An installer joins two neighbouring terminal screws with this part to set a transformer's output voltage. The screws are 3.5 mm in diameter with 6.85 mm heads, 16 mm apart, and further screws follow at the same pitch, which may carry a second such part. They are only loosened, not taken out, and a field wire may share the clamp. The pads are flat and level; a wall rises 5.1 mm behind the screws' axes, and the front is open. It carries up to 2.2 A continuously in a damp cabinet. With two packed in each unit, that makes 100,000 a year.

Because the screws stay in, the link needs open forks that slide in from the front. It is a flat piece of 0.8 mm C260 brass, blanked in one stroke, tumbled and tinned against damp.

The slots are 3.7 mm wide, 0.2 mm over the thread. The prongs reach 3.2 mm past the screws' axes, which holds the link behind the screw yet stops 1.9 mm short of the wall.

Each fork is 7.5 mm wide, slightly more than the head, so the head bears on both prongs. Two links side by side still have 8.5 mm between them.

The bridge is 4 mm wide and lies in front, where its edge is 3.8 mm from the axis and clears the 3.4 mm radius of the head. Its section carries 2.2 / (4 × 0.8) = 0.69 A/mm². The outer corners are rounded by 0.5 mm for the fingers.

The part in OpenSCAD (millimetres):

```openscad
// Link. Its underside is at z = 0 and the bridge's front edge at y = 0; the screws' axes are at y = 7.8, and the wall lies toward +y.

$fn = 96;

TERMINAL_PITCH = 16;
LINK_THICK = 0.8;
FORK = [7.5, 11];
FORK_SLOT = 3.7;
FORK_REACH = 3.2;
LINK_BRIDGE = 4;
LINK_CORNER = 0.5;

// Rectangle centred in x, standing on y = 0
module from_below(size) {
    translate([-size[0] / 2, 0]) square(size);
}

module fork_slot() {
    hull()
        for (y = [-FORK_REACH, FORK_REACH])
            translate([0, y]) circle(d = FORK_SLOT);
}

module blank() {
    from_below([TERMINAL_PITCH, LINK_BRIDGE]);
    for (x = [-TERMINAL_PITCH / 2, TERMINAL_PITCH / 2])
        translate([x, 0]) from_below(FORK);
}

module outline() {
    // outer corners
    offset(r = LINK_CORNER) offset(delta = -LINK_CORNER)
        difference() {
            // inner corners, where the forks meet the bridge
            offset(r = -LINK_CORNER) offset(delta = LINK_CORNER) blank();
            for (x = [-TERMINAL_PITCH / 2, TERMINAL_PITCH / 2])
                translate([x, FORK[1]]) fork_slot();
        }
}

linear_extrude(height = LINK_THICK) outline();
```
